The outer arm of a hanging robot needs a backbone. Datum: elbow axis and underside (z 0); the tool shaft is at x −250, sizes in mm.

- Hangs from a tube Ø64, bore 35, ending at z 107: six M6 on Ø50 from 0°, 5 mm dowel at 90°, tightened from below.
- Lower shaft nut: body Ø56, flange seat at z 10, six M4 on Ø64 from 30°.
- Upper nut's housing, seat at z 64: M4 at (−234, ±42), (−280, ±30); dowels at (−214, ±39).
- Lift motor plate, z 64: M4 at x −174.6 and −132.6, y ±38.
- Belt shaft housing at x −118, seat z 10: hub Ø38, slides ±2; M4 on 22 × 51.
- Tail motor plate at x 100.7, seat z 7: M4 on 44 × 56.
- Leads drop through the tube and branch to both motors.
- Covers' inner faces: y ±48.5, ±63.5 at the elbow; a lip at their foot, up to z 2.7, reaches in to ±46.5 and ±61. M3 from each side at x −240, −68 and 104, z 20.
- From below: bottom cover, M3 at (−62, ±16), (62, ±32); belt guard, three M3 on Ø100 from 0°; 5 mm gauge pin at (−208, 0).
- M4 for an earth lug at (−70, −23), a lead clip's post at (−70, 14) and, under the tube, a cable tie bracket at (−2.3, −27), (−22.2, −15.5).
- A 6 mm eccentric key at (−160, 0) pushes the belt shaft housing.
- Tilt 250 N·m at the tube; 450 N along the shaft.
- 600 a year.

Cut from solid, this shape would start as a 17 kg block, so it is sand-cast in A356 and milled at its seats.

The front is a trough with a 12 mm floor and walls 64 mm high. The floor carries the lower nut and the wall tops carry the upper one, 54 mm above, so both are located from one casting. Dowels align the upper housing. Seats are milled 2 mm or more into the cast floor.

At the elbow a hollow tower rises to z 110. It is open below, so a key reaches the M6 screws, and the leads fan out inside. Two windows, Ø30 and Ø40 mm, let them out to the motors. Its top is 11 mm thick under the tube. The wall is about 7.5 mm; 250 N·m puts about 6 MPa in it, not counting the windows.

Walls have 1° of draft and the tower 2°. The trough is 95 mm wide outside, which clears the covers' inner faces by 1 mm a side. Their lip reaches in under that, so a rebate 3 mm high is milled round the underside, to y ±46 and ±60.5 at the elbow; it clears the lip by 0.5 mm a side and 0.3 mm in height. A 44 mm hole lets the belt shaft's hub slide.

The model, in CadQuery:

```python
"""Arm 2 frame."""

import math
import cadquery as cq

ARM = 250
THREAD = {3: (0.5, 2.5, 3.4), 4: (0.7, 3.3, 4.5), 5: (0.8, 4.2, 5.5), 6: (1, 5, 6.6), 8: (1.25, 6.8, 9), 10: (1.5, 8.5, 11)}  # pitch, tap drill, clearance hole
LEAD_IN = 0.5  # chamfer on pilots and seats
STOCK, CAST_R = 2, 3  # machining stock and inside radius of castings
SLIDE = 2  # travel of a tensioning slot, each way
ECCENTRIC_D, ECCENTRIC_GAP = 6, 7  # hole for the eccentric key that pushes a belt tight, and its distance from what slides
DOWEL_D = 5
DOWEL_HOLE = 7


def circle_of(pcd, count, start=0):
    """Places on a bolt circle."""
    turns = [math.radians(start + 360 * k / count) for k in range(count)]
    return [(pcd / 2 * math.cos(t), pcd / 2 * math.sin(t)) for t in turns]


def corners(dx, dy, x=0, y=0):
    """The four places of a dx by dy pattern about (x, y)."""
    return [(x + i * dx / 2, y + j * dy / 2) for i, j in ((-1, -1), (1, -1), (1, 1), (-1, 1))]


def paired(*places):
    """Each place and its mirror image across the arm's middle."""
    return [(x, side * y) for x, y in places for side in (-1, 1)]


def shifted(places, x, y=0):
    return [(u + x, v + y) for u, v in places]


def oval(x0, x1, r):
    return [(x0, 0, r), (x1, 0, r)]


def oblong(length, width, r, x=0, y=0):
    return [(u, v, r) for u, v in corners(length - 2 * r, width - 2 * r, x, y)]


def barrelled(front, rear, barrel, blends):
    """An arm's plan: two round ends (x, r, half width at the barrel) and a barrel on the origin, blended in on each side."""
    (fx, fy, fr), (rx, ry, rr) = [(way * math.sqrt((barrel + r) ** 2 - (end[2] + r) ** 2), end[2] + r, -r) for way, end, r in zip((-1, 1), (front, rear), blends)]
    return [(front[0], 0, front[1]), (fx, -fy, fr), (0, 0, barrel), (rx, -ry, rr), (rear[0], 0, rear[1]), (rx, ry, rr), (0, 0, barrel), (fx, fy, fr)]


def belt_drive(pitch, large, small, teeth):
    """The distance of a toothed belt stage's shafts, which follows from the belt's length."""
    r1, r2 = (n * pitch / math.tau for n in (large, small))
    span = teeth * pitch / 2
    for _ in range(20):
        lean = math.asin((r1 - r2) / span)
        span = (teeth * pitch - r1 * (math.pi + 2 * lean) - r2 * (math.pi - 2 * lean)) / (2 * math.cos(lean))
    return round(span, 2)


HTD5, HTD3 = 5, 3  # pitches
LIFT_BELT = belt_drive(HTD5, 36, 18, 66)
SPLINE_BELT = belt_drive(HTD5, 42, 15, 82)
ROLL_BELT = belt_drive(HTD3, 80, 22, 198)
BLIND = {3: 7, 4: 10, 5: 11, 6: 13, 8: 19}  # depth of blind threads
FRAME_HOME = (-ARM + 42, 0)
TIE_HOLE = 14
TIE_SPAN = 23
TOWER_TIE_BEARING = 240
J2_BUNDLE = 10.5


def tie_screws(bundle, bearing):
    """The two screws of a tie bracket that stands on that bearing from the harness."""
    c, s = math.cos(math.radians(bearing)), math.sin(math.radians(bearing))
    return [(x * c - y * s, x * s + y * c) for x, y in paired((bundle + TIE_HOLE, TIE_SPAN / 2))]


BOSS_D = 13
SPACER_D = 64
SPACER_RECESS = 3
SPACER_BORE = 35
SPACER_SCREWS, SPACER_DOWEL = circle_of(50, 6), (0, 25)
TAIL_X = 121
COVER_SCREWS, COVER_SCREW_Z = [-240 + 172 * k for k in range(3)], 20
FRAME_R, FRAME_POCKET_R, FRAME_DRAFT, FRAME_FLOOR, FRAME_SEAT, FRAME_WALL_Z, FRAME_RIM_Z = 47.5, 37, 1, 12, 10, 64, 28
FRAME_BARREL = barrelled((-120, FRAME_R, FRAME_R), (80, FRAME_R, FRAME_R), 62, (100, 7))
FRAME_REBATE, REBATE_H = barrelled((-ARM, 46, 46), (TAIL_X, 46, 46), 60.5, (100, 9)), 3  # milled round the underside, for the cover's lip
TOWER_R, TOWER_WALL, TOWER_H, TOWER_DRAFT, DECK_Z, DECK_SEAT_D = 51, 7, 110, 2, 96, 72
LIFT_WINDOW, ROLL_WINDOW = (180, 70, 30), (45, 65, 40)  # bearing, z, diameter; the cable tie is reached through the second
WINDOW_DEPTH = 16
LEDGE_Z = 48
LEDGE_W = 46
LIFT_X, IDLER_X = -ARM + LIFT_BELT, -ARM + SPLINE_BELT
ROLL_X = IDLER_X + ROLL_BELT
WALL_FACED_TO, SEAT_R, IDLER_HOLE, ROLL_HOLE = -118, 36.5, 44, 30
ROLL_SEAT, ROLL_SEAT_Z = oblong(68, 2 * SEAT_R, 9, ROLL_X), 7
ARM2_EARTH = (-70, -23)
CLIP_AT = (-70, 14)
EARTH_SEAT, IDLER_SEAT = [(*ARM2_EARTH, 10), (*CLIP_AT, 10)], oval(IDLER_X - SLIDE, IDLER_X + SLIDE, SEAT_R)
LIFT_SLOTS = corners(42, 76)
ROLL_SLOTS = corners(44, 56)
NUT_OD = 56
NUT_SCREWS = circle_of(64, 6, 30)
NUT_HOUSING_SCREWS, NUT_HOUSING_DOWELS = paired((16, 42), (-30, 30)), paired((36, 39))
IDLER_FLANGE = 70
IDLER_SLOTS, IDLER_ECCENTRIC = corners(22, 51), (IDLER_X - IDLER_FLANGE / 2 - ECCENTRIC_GAP, 0)
PAN_SCREWS = paired((-62, 16), (62, 32))
DUCT_SCREWS = circle_of(100, 3)
UP = (True, True, False)


def plan(circles, z=0.0, grow=0.0):
    """A plan as a wire at height z, which is offset outward by grow."""
    circles = [(cq.Vector(x, y, z), r + grow) for x, y, r in circles]
    normals = []
    for (a, ra), (b, rb) in zip(circles, circles[1:] + circles[:1]):
        lean = (ra - rb) / (b - a).Length
        lean = math.copysign(1, lean) if abs(lean) > 1 - 1e-9 else lean
        turn = math.atan2(b.y - a.y, b.x - a.x) - math.acos(lean)
        normals.append(cq.Vector(math.cos(turn), math.sin(turn), 0))
    arcs = [(centre + normals[k - 1] * r, normals[k - 1], centre + normals[k] * r) for k, (centre, r) in enumerate(circles)]
    edges = []
    for (start, normal, end), following in zip(arcs, arcs[1:] + arcs[:1]):
        edges.append(cq.Edge.makeTangentArc(start, cq.Vector(-normal.y, normal.x, 0), end))
        if (following[0] - end).Length > 1e-4:
            edges.append(cq.Edge.makeLine(end, following[0]))
    return cq.Wire.assembleEdges(edges)


def taper(height, degrees):
    return height * math.tan(math.radians(degrees))


def drafted(circles, z0, z1, draft):
    """A prism on a plan, which narrows from z0 to z1."""
    return cq.Workplane(obj=cq.Solid.makeLoft([plan(circles, z0), plan(circles, z1, -taper(z1 - z0, draft))], True))


def upright(circles, z0, z1):
    """A straight prism on a plan."""
    return cq.Workplane(obj=cq.Solid.extrudeLinear(plan(circles, z0), [], cq.Vector(0, 0, z1 - z0)))


def cone(r0, r1, z0, z1):
    return cq.Workplane(obj=cq.Solid.makeCone(r0, r1, z1 - z0)).translate((0, 0, z0))


def turned(*points):
    """A solid of revolution about the z axis, from corners (diameter, z)."""
    return cq.Workplane("XZ").polyline([(d / 2, z) for d, z in points]).close().revolve()


def at(tool, places, z=0.0):
    """Copies of a tool at places (x, y) at one height."""
    return cq.Workplane("XY").newObject([tool.val().moved(cq.Location(cq.Vector(x, y, z))) for x, y in places])


def over(tool):
    """A tool turned over, for what comes from below."""
    return tool.rotate((0, 0, 0), (1, 0, 0), 180)


def drills(d, places, z0, z1):
    """Plain round holes from z0 to z1."""
    return cq.Workplane("XY", origin=(0, 0, z0)).pushPoints(places).circle(d / 2).extrude(z1 - z0)


def sideways(d, depth, bearing, z, reach, x=0.0):
    """A level hole towards the upright through (x, 0), from reach away on that bearing."""
    hole = cq.Workplane("YZ", origin=(reach, 0, 0)).circle(d / 2).extrude(-depth)
    return hole.rotate((0, 0, 0), (0, 0, 1), bearing).translate((x, 0, z))


def drill_point(d):
    return taper(d / 2, 20)  # 140 degree drills


def blind_thread(m):
    """A blind tapped hole below the origin, with its tap drill three pitches deeper."""
    pitch, drill, _ = THREAD[m]
    deep = BLIND[m] + 3 * pitch
    return turned((0, 0), (m, 0), (m, -BLIND[m]), (drill, -BLIND[m]), (drill, -deep), (0, -deep - drill_point(drill)))


def dowel_hole(d=DOWEL_D, depth=DOWEL_HOLE):
    """A reamed blind hole below the origin, with its pilot hole a little deeper."""
    pilot = d - 0.2
    return turned((0, 0), (d, 0), (d, -depth), (pilot, -depth), (pilot, -depth - 1), (0, -depth - 1 - drill_point(pilot)))


def seat(d, depth):
    """A bore below the origin, with a lead-in at its mouth."""
    return turned((0, 0), (d + 2 * LEAD_IN, 0), (d, -LEAD_IN), (d, -depth), (0, -depth))


def clear(m):
    return THREAD[m][2]


def frame_pocket(end_x, top):
    """The trough between the frame's walls, from the tower to one end."""
    way, corner, tower = math.copysign(1, end_x), 6, TOWER_R + 1
    y = FRAME_POCKET_R - corner
    x = way * math.sqrt((tower + corner) ** 2 - y ** 2)
    outline = [(end_x, 0, FRAME_POCKET_R), (x, way * y, corner), (0, 0, -tower), (x, -way * y, corner)]
    return drafted(outline, FRAME_FLOOR, top + 1, -FRAME_DRAFT).edges("<Z").fillet(3)


def tower_radius(z, inside=False):
    return TOWER_R - TOWER_WALL - taper(z + STOCK, TOWER_DRAFT) if inside else TOWER_R - taper(z - FRAME_FLOOR, TOWER_DRAFT)


def tower_room():
    top = DECK_Z - STOCK
    return cone(tower_radius(-STOCK, True), tower_radius(top, True), -STOCK, top).edges(">Z").fillet(4)


def frame_outside():
    """The frame as cast, without the hollow of its tower."""
    top = FRAME_WALL_Z + STOCK
    boss = cone(BOSS_D / 2 + 1, BOSS_D / 2, FRAME_SEAT, top)
    return (
        drafted(oval(-ARM, TAIL_X, FRAME_R), -STOCK, top, FRAME_DRAFT)
        .cut(cq.Workplane("XY").box(ARM, ARM, top, centered=(False, True, False)).translate((0, 0, FRAME_RIM_Z)))
        .union(drafted(FRAME_BARREL, -STOCK, FRAME_FLOOR, FRAME_DRAFT))
        .cut(frame_pocket(-ARM, top))
        .cut(frame_pocket(TAIL_X, top))
        .cut(drafted(oblong(2 * TOWER_R, LEDGE_W, CAST_R, -TOWER_R), LEDGE_Z, top + 1, -TOWER_DRAFT))
        .union(cone(TOWER_R, tower_radius(TOWER_H + STOCK), FRAME_FLOOR, TOWER_H + STOCK))
        .union(cone(TOWER_R + CAST_R, TOWER_R - 1, FRAME_FLOOR, FRAME_FLOOR + CAST_R + 1))
        .union(at(boss, shifted(LIFT_SLOTS, LIFT_X) + shifted(NUT_HOUSING_DOWELS, -ARM)))
    )


def frame_floor_threads():
    return [*shifted(NUT_SCREWS, -ARM), *shifted(IDLER_SLOTS, IDLER_X), *shifted(ROLL_SLOTS, ROLL_X), ARM2_EARTH, CLIP_AT]


def frame_wall_threads():
    return shifted(NUT_HOUSING_SCREWS, -ARM) + shifted(LIFT_SLOTS, LIFT_X)


frame = (
    frame_outside()
    .cut(tower_room())
    .intersect(cq.Workplane("XY").box(3 * ARM, ARM, TOWER_H, centered=UP))
    .cut(cq.Workplane("XY").box(ARM, ARM, 2 * STOCK, centered=UP).translate((WALL_FACED_TO - ARM / 2, 0, FRAME_WALL_Z)))
    .cut(cq.Workplane("XY").box(3 * ARM, ARM, REBATE_H, centered=UP).cut(upright(FRAME_REBATE, 0, REBATE_H)))
)

# seats on the floor
frame = (
    frame.cut(drills(2 * SEAT_R, [(-ARM, 0)], FRAME_SEAT, FRAME_WALL_Z))
    .cut(upright(IDLER_SEAT, FRAME_SEAT, FRAME_WALL_Z))
    .cut(upright(EARTH_SEAT, FRAME_SEAT, FRAME_WALL_Z))
    .cut(upright(ROLL_SEAT, ROLL_SEAT_Z, ROLL_SEAT_Z + FRAME_RIM_Z))
    .cut(at(seat(NUT_OD, FRAME_SEAT), [(-ARM, 0)], FRAME_SEAT))
)
for place, d in (((IDLER_X, 0), IDLER_HOLE), ((ROLL_X, 0), ROLL_HOLE), (IDLER_ECCENTRIC, ECCENTRIC_D)):
    frame = frame.cut(drills(d, [place], 0, FRAME_FLOOR))
frame = (
    frame.cut(drills(4, frame_floor_threads(), 0, FRAME_SEAT))
    .cut(at(over(blind_thread(3)), PAN_SCREWS + DUCT_SCREWS))
    .cut(at(over(dowel_hole()), [FRAME_HOME]))
)

# tops of the walls
frame = (
    frame.cut(at(blind_thread(4), frame_wall_threads(), FRAME_WALL_Z))
    .cut(at(dowel_hole(), shifted(NUT_HOUSING_DOWELS, -ARM), FRAME_WALL_Z))
)

# tower
SPACER_Z = TOWER_H - SPACER_RECESS
DRILLED_TO = SPACER_Z - (TOWER_H - DECK_Z)
frame = (
    frame.cut(drills(DECK_SEAT_D, [(0, 0)], DECK_Z - 2 * STOCK, DECK_Z))
    .cut(at(seat(SPACER_D, SPACER_RECESS), [(0, 0)], TOWER_H))
    .cut(drills(SPACER_BORE, [(0, 0)], DRILLED_TO, SPACER_Z))
    .cut(drills(clear(6), SPACER_SCREWS, DRILLED_TO, SPACER_Z))
    .cut(at(dowel_hole(), [SPACER_DOWEL], SPACER_Z))
    .cut(drills(4, tie_screws(J2_BUNDLE, TOWER_TIE_BEARING), DRILLED_TO, SPACER_Z))
)
for bearing, z, d in (LIFT_WINDOW, ROLL_WINDOW):
    frame = frame.cut(sideways(d, WINDOW_DEPTH, bearing, z, TOWER_R))
for side in (-1, 1):
    for x in COVER_SCREWS:
        frame = frame.cut(sideways(3, FRAME_R - FRAME_POCKET_R + 1, 90 * side, COVER_SCREW_Z, FRAME_R, x))

result = frame
```
